- Lower half of the joint that carries three folding legs under a small desk lamp; 200,000 a year.
- Datum: the plane of the leg pivots, on the centre axis.
- Each leg has a 5.8 mm ball end, centred 10.5 mm from the axis, 120° apart. Its 4.4 mm neck swings from straight down, where the hub must stop it, to 65.5° outward.
- A cap closes the joint from above. Its round boss, 9.9 mm across, reaches 1.2 mm below the datum and bears on the hub there.
- A 1/4-20 countersunk screw pulls the two together from below. Its head is 12.7 mm across with a cone 3.65 mm high, and its face lies 5.5 mm below the datum.
- Springs press each ball down with 65 N. A loaded leg adds about 200 N.
- Keep inside the cap's 33 mm diameter.
- Dry indoor use, in plain sight.

Three sockets, three slots and a countersink in one small, stiff piece suit a zinc die casting, painted black. Everything that holds a leg opens upward, along the pull.

The sockets are 5.86 mm across. Each slot is 4.6 mm wide at the bottom and widens upward by 1° of draft a side. It stays about 1 mm narrower than the ball, so a leg can't be pulled out sideways. Its inner end lies 8.3 mm from the axis, just where the neck hangs when the leg is straight down, and so forms the stop.

The cap's boss sits in a recess 1.2 mm deep with 0.2 mm of room a side. The screw therefore clamps metal on metal, and the springs' squeeze doesn't depend on how hard it is driven. Pockets 3.7 mm deep between the sockets leave a 1.8 mm floor and save zinc.

The part in CadQuery (millimetres):

```python
"""Hub."""

import cadquery as cq

DRAFT = 1
UNC_D = 6.35
UNC_HOLE = 6.8
PLAY = 0.1
LEG_NECK_D = 4.4
LEG_BALL_D, PIVOT_R = 5.8, 10.5  # ball ends in the hub
HUB_D, HUB_FOOT_D, HUB_H = 31, 28.5, 5.5
CAP_BOSS_D = 10
CAP_BOSS_L = 1.2
HUB_SCREW_HEAD = 12.7
HUB_SCREW_CONE = 3.65


def hub_slots():
    """Room for the legs' necks; the inner ends stop the legs when they hang straight down."""
    width = LEG_NECK_D + 2 * PLAY
    return (
        cq.Workplane("XY", origin=(0, 0, -HUB_H))
        .polarArray(PIVOT_R + PLAY + 5, 0, 360, 3)
        .slot2D(10 + width, width)
        .extrude(HUB_H, taper=-DRAFT)
    )


hub = (
    cq.Workplane("XZ")
    .polyline([
        (HUB_SCREW_HEAD / 2, -HUB_H),
        (HUB_FOOT_D / 2, -HUB_H),
        (HUB_D / 2, 0),
        (CAP_BOSS_D / 2 + 0.15, 0),
        (CAP_BOSS_D / 2 + PLAY, -CAP_BOSS_L),
        (UNC_HOLE / 2, -CAP_BOSS_L),
        (UNC_HOLE / 2, HUB_SCREW_CONE * (HUB_SCREW_HEAD - UNC_HOLE) / (HUB_SCREW_HEAD - UNC_D) - HUB_H),
    ])
    .close()
    .revolve(360, (0, 0, 0), (0, 1, 0))
    .faces("<Z")
    .edges(cq.selectors.RadiusNthSelector(-1))
    .fillet(1)
)

# cored between the sockets
plan = (
    cq.Sketch()
    .circle(HUB_D / 2 - 2.5)
    .circle(CAP_BOSS_D / 2 + 2, mode="s")
    .parray(HUB_D / 4, 0, 360, 3)
    .rect(HUB_D / 2, LEG_BALL_D + 3.6, mode="s")
    .reset()
    .vertices()
    .fillet(1)
    .reset()
)
pockets = (
    cq.Workplane("XY")
    .placeSketch(plan)
    .extrude(1.8 - HUB_H, taper=4)
    .faces("<Z")
    .edges()
    .fillet(0.5)
)

sockets = cq.Workplane("XY").polarArray(PIVOT_R, 0, 360, 3).sphere(LEG_BALL_D / 2 + 0.03)

result = hub.cut(pockets).cut(sockets).cut(hub_slots())
```
